Needed: 2,000 a year of the seal between a steriliser's door plate and its chamber, against steam at up to 2.8 bar and 138 °C and a vacuum of 0.9 bar. It sits in a ring groove in the door plate, 262 mm inside and 278 mm outside diameter and 9.5 mm deep, and seals on a rim that is flat from 257 to 274 mm diameter and rounds away beyond that at 5 mm radius. With the door shut the rim is 4 mm from the groove's mouth; vacuum draws the plate in until the gap is 2 mm, where the seal itself must stop it. A hand shuts the door, so closing should take no more than about 100 N all round, and staff change the seal without tools.

100 N round a ring this size is far too little to squeeze solid rubber, so the steam has to do the sealing. I mould the ring from silicone, which stands the heat, with a lip about 1.5 mm thick that leans inward toward the steam. It stands 7 mm out of the groove, so the rim bends it by 3 mm when the door shuts. Pressure then pushes it harder onto the rim.

Beside the lip a heel, 3.5 mm wide, stands 3 mm out of the groove. It meets the rim when vacuum draws the plate in, and backs the lip under steam. A heel that stood out only 2 mm wouldn't stop the plate at 2 mm. It would only touch there, and 0.9 bar over a 272 mm circle presses with 5.2 kN, or 1.7 N/mm² on the heel: enough to squeeze the foot's slot shut and let the plate come about 1 mm too near. So the heel and the lip's root stand 1 mm higher than that, and the rubber gives way by this 1 mm as the plate comes to its 2 mm gap. The heel still clears the rim by 1 mm when the door shuts.

The foot is two legs with a 2 × 7 mm slot between them. It measures 9 mm across for a groove of 8, so the legs spring together and grip, and fingers can pull them out. The slot also keeps the rubber's thickness even. The lip is thin enough to strip off the mould's core.

CAD program (CadQuery, mm):

```python
"""Gasket. Its two legs spring into the groove, and the slot between them takes up the squeeze. The lip leans toward the steam, which presses it on; the heel backs it, and wedges on the groove's outer edge. z points to the chamber: the groove's mouth is at -7, the rim at -3 with the door shut, and the free lip's tip at 0."""

import cadquery as cq

RIM_Y = -3
GROOVE_R, GROOVE_Y, SQUEEZE = (131, 139), -16.5, 3
HEEL_GAP = 1  # with the door shut; vacuum closes it, then squeezes the heel by about 1 more
GASKET_SLOT = 2  # between its legs


def outline(*corners):
    """A face through rounded corners (x, y, radius)."""
    points = [c[:2] for c in corners]
    shape = cq.Sketch().polygon(points + points[:1])
    for x, y, radius in corners:
        shape = shape.reset().vertices(cq.NearestToPointSelector((x, y, 0))).fillet(radius)
    return shape.reset()


def turned(*corners):
    """Revolves corners (radius, z) about z."""
    return cq.Workplane("XZ").placeSketch(outline(*corners)).revolve(360, (0, 0, 0), (0, 1, 0))


a, b, middle = GROOVE_R[0] - 0.5, GROOVE_R[1] + 0.5, sum(GROOVE_R) / 2
lip, heel, slot, leg = RIM_Y + SQUEEZE, RIM_Y - HEEL_GAP, GROOVE_Y + 7, GASKET_SLOT / 2
gasket = turned(
    (a, GROOVE_Y, 2.4), (middle - leg, GROOVE_Y, 0.5), (middle - leg, slot, 0.9), (middle + leg, slot, 0.9), (middle + leg, GROOVE_Y, 0.5), (b, GROOVE_Y, 2.4),
    (b, heel, 1), (middle + 1, heel, 1), (a + 0.3, lip, 0.8), (a - 1, lip, 0.3), (a - 1, lip - 0.8, 0.5),
    (middle, heel - 1.5, 0.3), (a, heel - 1.5, 0.6))

result = gasket
```
